The right wall of a quadcopter's camera cage takes the first blow in a crash and also carries half of a mount for a 160 g action camera. Taking the flight camera's pivot as datum, the wall stands on the frame's bottom plate 19 mm below, with an M3 screw coming up 6 mm ahead; at the back it rests on a post 37 mm behind whose top is 8.5 mm up, under a lid whose lower face is 13.5 mm up, and the mount sits 15.5 mm up with M3 screws 30 mm behind and 2 mm ahead. All these screws lie 12.5 mm from the craft's centreline. The flight camera is 20 mm wide, so its side comes to 10 mm from the centreline. A 2.5 mm thick tilt plate lies against the wall, 11 to 13.5 mm from the centreline, held by M2 screws 7 mm behind and 5.8 mm up, and 0.3 mm ahead and 8.4 mm down; its own camera screws must be reached from outside, propellers pass 23 mm from the centreline, and 300 are needed a year.

Three M3 threads have to run edgewise into a thin wall. At 4.8 mm thick, the threads run 0.8 mm from the inner face, which plastic wouldn't survive, so I mill the wall from 7075-T6 and anodise it. The threads' mouths, where chamfer and rounding leave even less metal, are still the place to watch after a crash.

The wall starts 10.2 mm from the centreline. A recess 3.3 mm deep in its inner face takes the tilt plate and leaves a 1.5 mm skin. A window through the skin shows both camera screws, so the tilt is set without taking the cage apart. The M2 heads that hold the plate sink 0.6 mm into pockets outside.

The foot is tapped 5.8 mm deep and the top edge 4.75 mm. At the back, a 5 mm high lug with a 3.2 mm hole fills the space between post and lid, so one long screw clamps all three. The outer edges are chamfered by 0.6 mm, and the outer face has a few shallow grooves.

The model, in CadQuery:

```python
"""Right cheek: the camera cage's right wall, drawn as the left one and mirrored.

The nose points to -y, up is +z and the wall's outside faces -x. x = 0 is the wall's inner face, 10.2 mm from the
craft's centreline; the flight camera's pivot is at y = -62, z = 26.
"""

import math
import cadquery as cq

ARM_T = 5
PLATE_T = 2.5
TOP_T = 2
STANDOFF_L = 25
FRONT_STANDOFF_L = 20
ARM_Z = 7
MIDDLE_Z = ARM_Z + ARM_T
DECK_Z = MIDDLE_Z + PLATE_T
TOP_Z = DECK_Z + STANDOFF_L
ROOF_Z = TOP_Z + TOP_T
M2_HOLE = 2.2
M3_HOLE = 3.2
POST_X = 12.5
FRONT_POST = (POST_X, -25)
FOOT_SCREW = (POST_X, -68)
MOUNT_SCREWS = [(POST_X, -32), (POST_X, -64)]
CHEEK_X, CHEEK_T, CHEEK_SKIN, CHEEK_EDGE, CHEEK_STEP = 10.2, 4.8, 1.5, 0.6, 1.2
LUG_Z = DECK_Z + FRONT_STANDOFF_L
CHEEK = [(-21.8, LUG_Z, 0.8), (-21.8, TOP_Z, 0.8), (-28.8, TOP_Z, 1.6), (-29.9, ROOF_Z, 0.8), (-68.5, ROOF_Z, 6), (-76, 35.5, 14), (-79.6, 26, 12), (-79.4, 21, 1.5),
         (-73.6, 17, 2.5), (-72, ARM_Z, 1.5), (-61, ARM_Z, 0.8), (-61, 12.6, 2), (-58.6, 15.5, 3), (-58, 19.5, 4), (-47.5, 32.5, 7), (-37, 34, 7), (-32.4, 29.5, 0.8),
         (-29.6, 29.5, 0.8), (-29.6, LUG_Z, 1.6)]
CHEEK_RECESS = [(-50.6, 34.5, 1.6), (-68.5, 34.5, 2), (-72.6, 27, 2), (-66.2, 19.8, 1.6), (-65.4, 14.4, 1.6), (-50.6, 14.4, 1.6)]
CHEEK_RELIEF = [(-68.4, 46, 1.6), (-84, 46, 1.6), (-84, 15.5, 1.6), (-68.4, 15.5, 1.6)]
CHEEK_WINDOW = [(-58.4, 33.6, 1.6), (-67, 33.6, 2), (-71, 27, 2), (-65.5, 23, 2), (-58.4, 23, 2)]
PLATE_SCREWS, SCREW_SINK = [(-55, 31.8), (-62.3, 17.6)], 0.6
SCREW_POCKETS = [[(-51.2, 30.6, 1.1), (-53.6, 34.6, 1.6), (-57.5, 34.6, 1.1), (-57.5, 28.4, 1.6)],
                 [(-59.9, 14.8, 1.1), (-59.9, 20.6, 2), (-64.6, 20.6, 2), (-68.4, 15.2, 1.1)]]
CHEEK_GROOVES, GROOVE_W, GROOVE_DEEP = [((-70.5, 20.8), (-74.8, 24)), ((-71.6, 17.9), (-72.2, 18.9)), ((-35.4, 36.4), (-38.6, 36.8)), ((-44, 35.4), (-46.4, 35.2))], 1, 0.6
CHEEK_DRILL = 5.5
FOOT_DRILL = 6.6


def profile(corners, x=0):
    """An outline through corners, each rounded to its radius."""
    spots = []
    for before, (u, v, r), after in zip(corners[-1:] + corners, corners, corners[1:] + corners[:1]):
        p = cq.Vector(u, v)
        a, b = (cq.Vector(*before[:2]) - p).normalized(), (cq.Vector(*after[:2]) - p).normalized()
        half = a.getAngle(b) / 2
        back = r / math.tan(half)
        spots.append((p + a * back, p + (a + b).normalized() * (r / math.sin(half) - r), p + b * back))
    last = spots[-1][2]
    outline = side(x).moveTo(last.x, last.y)
    for start, middle, end in spots:
        outline = outline.lineTo(start.x, start.y).threePointArc((middle.x, middle.y), (end.x, end.y))
    return outline.close()


def side(x):
    return cq.Workplane("YZ", origin=(x, 0, 0))


def make_left_cheek():
    x = POST_X - CHEEK_X
    cheek = (
        profile(CHEEK).extrude(CHEEK_T)
        .faces(">X").edges().chamfer(CHEEK_EDGE)
        .cut(profile(CHEEK_RECESS).extrude(CHEEK_T - CHEEK_SKIN))
        .cut(profile(CHEEK_RELIEF).extrude(CHEEK_STEP))
        .cut(profile(CHEEK_WINDOW).extrude(CHEEK_T))
    )
    for pocket in SCREW_POCKETS:
        cheek = cheek.cut(profile(pocket, CHEEK_T).extrude(-SCREW_SINK))
    for (ay, az), (by, bz) in CHEEK_GROOVES:
        length = math.hypot(by - ay, bz - az) + GROOVE_W
        angle = math.degrees(math.atan2(bz - az, by - ay))
        cheek = cheek.cut(
            side(CHEEK_T).center((ay + by) / 2, (az + bz) / 2).slot2D(length, GROOVE_W, angle).extrude(-GROOVE_DEEP)
        )
    return (
        cheek
        .cut(side(0).pushPoints(PLATE_SCREWS).circle(M2_HOLE / 2).extrude(CHEEK_T))
        .cut(cq.Workplane("XY", origin=(x, FRONT_POST[1], TOP_Z)).circle(M3_HOLE / 2).extrude(LUG_Z - TOP_Z))
        .cut(
            cq.Workplane("XY", origin=(0, 0, ROOF_Z))
            .pushPoints([(x, y) for _, y in MOUNT_SCREWS]).circle(1.5).extrude(-CHEEK_DRILL)
        )
        .cut(cq.Workplane("XY", origin=(x, FOOT_SCREW[1], ARM_Z)).circle(1.5).extrude(FOOT_DRILL))
    )


result = make_left_cheek().mirror("YZ")
```
